The frame is the working part of a drive tray's handle: lever, cam and latch lip. In mm: x across, y rearward from the shut handle's face, z from mid-height.

- Pivot: 2.5 pin at (-49.3, 9.6), between ears at z ±11.83 that reach forward to y 6.1.
- Bay wall from x -52.6 outward: mouth at y 8; slots y 10 to 20, z ±2.8 to 6.8. Closing must draw the tray in by 3, opening push it out by 3, against 60 N.
- Open stop at 55 degrees: notch ends at x -46.1 in a plate at y 18.1 to 19, z ±3.1 to 6.5.
- Latch hook, hinged at (37, 2.8): face from (19.1, 11.7) to (20.3, 13.8), z ±7.6 to 9.6.
- Grip body: z ±11.75 at the face, tapering 2 degrees, x -52.8 to 22.6; it reaches back to y 8.8 between x -36.6 and 12.1, to y 6.8 beyond, and only to about y 4.3 beside the cams; two 2.5 rivets at x -44.2 and 14.8, y 4.3, heads 5 x 0.8.
- Opening spring: foot near x -44, z 3, pushing forward at y 9.

Total height 28. The free end takes 30 N. 200,000 a year.

At the open stop, 30 N at 72 mm becomes 240 N at 9 mm, or 120 N on each of two claws. Their narrowest section, 3.8 x 2.8 mm, then sees about 103 MPa. That is too much for a moulded plastic but well within die-cast zinc, which also forms the cams without machining. The casting is painted.

Two cheeks, about 2 mm thick, hold the grip body between them, and two cross bars join them. The bar near the pivot takes the spring's foot; the one at the free end carries the latch lip.

At the pivot, two hubs with 2.6 mm holes turn between the ears. Each has a claw at z 3.4 to 6.2 that reaches about 3 mm into the wall's slot and draws the tray in by about 4 mm. A lobe beside it meets the bay's mouth after 22 degrees of opening and pushes the tray out by 3.3 mm. The claw's tail is the open stop.

The rivet heads sink into 0.8 mm counterbores. Most surfaces have draft from a parting plane at y 9. Neither half of the die can reach the gap between lobe and claw, so the cams' flanks narrow by 1 degree away from mid-height instead. Two slides along z form that gap and the cheeks' outer faces, which have no draft along y.

The model, in FreeCAD:

```python
"""Handle frame."""

import FreeCAD as App
import Part
from FreeCAD import Vector
from math import copysign, cos, radians, sin, tan

HALF_H = 13.75
SEAM_Y = 9.6
DRAFT = 1
FINGER_RISE = 1.3
PIVOT_X = -49.3
PIN_D = 2.5
PIN_PLAY = 0.1
OPEN = 55
EAR = 3.5
PIVOT = (PIVOT_X, SEAM_Y)
HANDLE_X0, HANDLE_X1, HANDLE_D, HEEL_TIP, END_SLANT = -52.8, 22.6, 8.8, (-55.4, 3), tan(radians(28))
CHEEK_Z = 11.85
STUDS = [(-44.2, 4.3), (14.8, 4.3)]
STUD_HOLE = 2.7
STUD_HEAD = 5
STUD_SINK = 0.8
BARS, BAR_Y0, BAR_Y1, BARB_X, BARB_END, BARB_Z = [(-45, -37), (12.5, 17.3)], 7, 9, 15.8, 16, 10
HUB_R = 2.9
CAM_R = 0.4
CLAW_Z0 = 3.4
CLAW_Z1 = 6.2
HOOK = [(0, 0), (-2.7, 0.3), (-2.9, 1.3), (-6.1, 0.2)]
LOBE = [(-2.7, -0.8), (-2.3, -2.7), (-4.9, -3.6), (-4.6, -5)]
NECK = [(2.2, -4.6), (3.7, -2.5), (11.5, -2.5), (11.5, -0.8), (0.4, 2.8)]  # laps under the cheek along the heel
STOP_X, STOP_Y = 3.2, 9.9  # the claw's tail when the handle is open: it lies on the end of a notch in the front plate's web
HINGE = (37, 2.8)
CATCH_R, NOSE_ANGLE, BARB_ANGLE = 20, 153.5, 146.5  # the hook's face is square to the hinge, so the handle's pull can't open it
LIFT = HALF_H + FINGER_RISE


def prism(points, run):
    return Part.Face(Part.makePolygon([*points, points[0]])).extrude(run)


def side(points, x, length):
    """A prism along X with its (y, z) outline at x."""
    return prism([Vector(x, y, z) for y, z in points], Vector(length, 0, 0))


def level(points, z, height):
    """A prism along Z with its (x, y) outline at z."""
    return prism([Vector(x, y, z) for x, y in points], Vector(0, 0, height))


def polar(centre, r, angle):
    return centre[0] + r * cos(radians(angle)), centre[1] + r * sin(radians(angle))


def heel(y):
    """A point of the handle's heel, which just clears the front plate's ears when it is open."""
    return PIVOT_X + (y - SEAM_Y + (EAR + 0.15) / cos(radians(OPEN))) / tan(radians(OPEN)), y


def about_pivot(points, turn=0):
    return [polar(polar(PIVOT, x, turn), y, turn + 90) for x, y in points]


HANDLE_PLAN = [(HANDLE_X0, 0), (HANDLE_X1, 0), (HANDLE_X1 - HANDLE_D * END_SLANT, HANDLE_D), heel(HANDLE_D), heel(4.4), HEEL_TIP]
BARB_ROOT, BARB_TIP = (polar(HINGE, CATCH_R + 0.1, angle) for angle in (NOSE_ANGLE + 2, BARB_ANGLE))


def cheek_gap(half=CHEEK_Z):
    """The room between the handle frame's cheeks, which opens to the front."""
    edge = [(y, half - y * tan(radians(2 * DRAFT))) for y in (-30, 40)]
    return side([*edge, *[(y, -z) for y, z in edge[::-1]]], -90, 150)


def layer(z0, z1, reach=12):
    """A layer of the handle frame, which thins both ways from the die's parting."""
    fall = reach * tan(radians(DRAFT))
    return side(
        [(BAR_Y1 - reach, z0 + fall), (BAR_Y1, z0), (BAR_Y1 + reach, z0 + fall),
         (BAR_Y1 + reach, z1 - fall), (BAR_Y1, z1), (BAR_Y1 - reach, z1 - fall)],
        -60,
        90,
    )


def cam(points, top):
    """A block with rounded corners that narrows upwards from CLAW_Z0; its points run anticlockwise."""
    up = Vector(0, 0, 1)
    corners = [Vector(x, y, 0) for x, y in points]
    sections = []
    for z in (CLAW_Z0, top):
        inset = (z - CLAW_Z0) * tan(radians(DRAFT))
        arcs = []
        for before, corner, after in zip(corners[-1:] + corners[:-1], corners, corners[1:] + corners[:1]):
            n0 = up.cross(corner - before).normalize()
            n1 = up.cross(after - corner).normalize()
            r = copysign(CAM_R, n0.cross(n1).z)  # negative in a hollow corner
            centre = corner + (n0 + n1) * (r / (1 + n0.dot(n1))) + up * z
            arcs.append([centre - n * (r - inset) for n in (n0, (n0 + n1).normalize(), n1)])
        edges = []
        for last, arc in zip(arcs[-1:] + arcs[:-1], arcs):
            edges += [Part.LineSegment(last[2], arc[0]).toShape(), Part.Arc(*arc).toShape()]
        sections.append(Part.Wire(edges))
    return Part.makeLoft(sections, True, True)


claw = about_pivot(HOOK) + about_pivot([(STOP_X, STOP_Y), (STOP_X, -1)], OPEN)
barb = [(BARB_X, BAR_Y0), (BARB_ROOT[0] - 0.15, BAR_Y0), BARB_ROOT, BARB_TIP, polar(BARB_TIP, 0.7, 95),
        (BARB_ROOT[0], BARB_END), (BARB_X + 0.8, BARB_END), (BARB_X, BAR_Y1)]

frame = level(HANDLE_PLAN, CHEEK_Z - 1, HALF_H - CHEEK_Z + 1)
upright = [e for e in frame.Edges if abs(e.Vertexes[0].Z - e.Vertexes[-1].Z) > 1]
frame = frame.makeFillet(0.7, upright)
rim = [e for e in frame.Edges if all(v.Z > HALF_H - 0.01 for v in e.Vertexes)]
frame = frame.makeChamfer(0.4, rim).cut(cheek_gap())
for left, right in BARS:
    bar = [(left + 0.1, BAR_Y0), (right - 0.1, BAR_Y0), (right, BAR_Y1), (left, BAR_Y1)]
    frame = frame.fuse(level(bar, 0, CHEEK_Z))

# lobe and neck, claw, hub
hub_h = HALF_H - CLAW_Z0
hub = Part.makeCone(HUB_R, HUB_R - hub_h * tan(radians(DRAFT)), hub_h, Vector(*PIVOT, CLAW_Z0))
cams = (
    cam(about_pivot(LOBE + NECK), HALF_H)
    .fuse(cam(claw[::-1], CLAW_Z1))
    .fuse(hub)
    .common(layer(CLAW_Z0, LIFT))
    .common(cheek_gap())
)
frame = frame.fuse(cams)

# latch barb
frame = frame.fuse(level(barb, 0, BARB_Z).common(layer(-BARB_Z, BARB_Z)))

frame = frame.cut(Part.makeCylinder((PIN_D + PIN_PLAY) / 2, 2 * LIFT, Vector(*PIVOT, -LIFT)))
for x, y in STUDS:
    frame = frame.cut(Part.makeCylinder(STUD_HOLE / 2, 3, Vector(x, y, HALF_H - 3)))
    frame = frame.cut(Part.makeCylinder((STUD_HEAD + 0.3) / 2, STUD_SINK, Vector(x, y, HALF_H - STUD_SINK)))

result = frame.fuse(frame.mirror(Vector(0, 0, 0), Vector(0, 0, 1))).removeSplitter()
Part.show(result)
```
